Upper deck for electronics, over three lamp ballasts in a crowded robot base. Origin at the robot's middle, x right as seen from the front, y rear, z from the ground.

It rests on four pillars with M4 threads, tops at z 88, at (±99, −140) and (±99, −54). The ballasts below reach z 77 and cover y −160 to −34. On top go:
- a control board on M3 studs at x −87, −18 and 51, y −151 and −85;
- two relays with M4 tab holes at (96, −123) and (96, −92);
- a fourth ballast, 210 × 40 mm, held at the rear pillars' places.

The load is about 0.6 kg. Cable bridges stand at x ±107, and the deck is lowered between them with its board and relays on. A frame rail limits the front at y −175, moving motors the rear at y −24. One per robot, 20 a year.

A load of 0.6 kg over a 198 mm span asks for stiffness rather than strength, so I use 2 mm 5052 sheet, laser-cut with all its holes and bent along two edges.

It is 210 mm wide, the length of the ballast on it, and goes down between the bridges with 2 mm free on each side. Front to back it measures 141 mm, from y −168 to −27, inside both limits.

The two long edges turn down 14 mm below the sheet and stiffen it along the span. Downward lips leave the top open for wiring. They reach z 74, a little below the tops of the ballasts, and pass 6 mm in front of them and 5 mm behind.

The holes are plain clearance holes, 4.5 mm for pillars and relays and 3.4 mm for the board's studs. The rear pair of pillar holes also holds the upper ballast, so it needs no screws of its own.

The part in OpenSCAD (millimetres):

```openscad
// Tray. The sheet's underside is z = 0 here, and stands at z 88 in the robot; x and y are the robot's.

$fn = 96;
eps = 0.01;

// clearance holes, ISO 273
CLEAR_3 = 3.4;
CLEAR_4 = 4.5;
BALLAST_SCREWS = 99;
BALLAST_ROWS = [-140, -97, -54];
TRAY_T = 2;
TRAY_W = 210;
TRAY_FRONT = -166;
TRAY_BACK = -29;
TRAY_LIP = 14;
PILLAR_PLACES = [for (y = [BALLAST_ROWS[0], BALLAST_ROWS[2]], x = [-BALLAST_SCREWS, BALLAST_SCREWS]) [x, y]];
BOARD_AT = [-18, -118];
BOARD_SCREWS = [69, 66];
RELAY_TAB = 20;
RELAY_PLACES = [[76, -123], [76, -92]];
BOARD_HOLES = [for (i = [-1, 0, 1], j = [-0.5, 0.5]) [i * BOARD_SCREWS[0], j * BOARD_SCREWS[1]]];
RELAY_HOLES = [for (p = RELAY_PLACES) [p[0] + RELAY_TAB, p[1]]];

// Rectangle from front to back and bottom to top, its two top corners rounded with r.
module round_top(front, back, bottom, top, r) {
    hull() {
        for (y = [front + r, back - r])
            translate([y, top - r]) circle(r);
        translate([front, bottom]) square([back - front, 1]);
    }
}

// Sheet of thickness TRAY_T, bent down at the front and back with the inside radius TRAY_T.
module bent_section() {
    difference() {
        round_top(TRAY_FRONT - TRAY_T, TRAY_BACK + TRAY_T, -TRAY_LIP, TRAY_T, 2 * TRAY_T);
        round_top(TRAY_FRONT, TRAY_BACK, -TRAY_LIP - eps, 0, TRAY_T);
    }
}

module holes(places, d) {
    for (p = places)
        translate([p[0], p[1], -eps]) cylinder(d = d, h = TRAY_T + 2 * eps);
}

module tray() {
    difference() {
        rotate([90, 0, 90])
            linear_extrude(TRAY_W, center = true) bent_section();
        holes(concat(PILLAR_PLACES, RELAY_HOLES), CLEAR_4);
        translate(BOARD_AT) holes(BOARD_HOLES, CLEAR_3);
    }
}

tray();
```
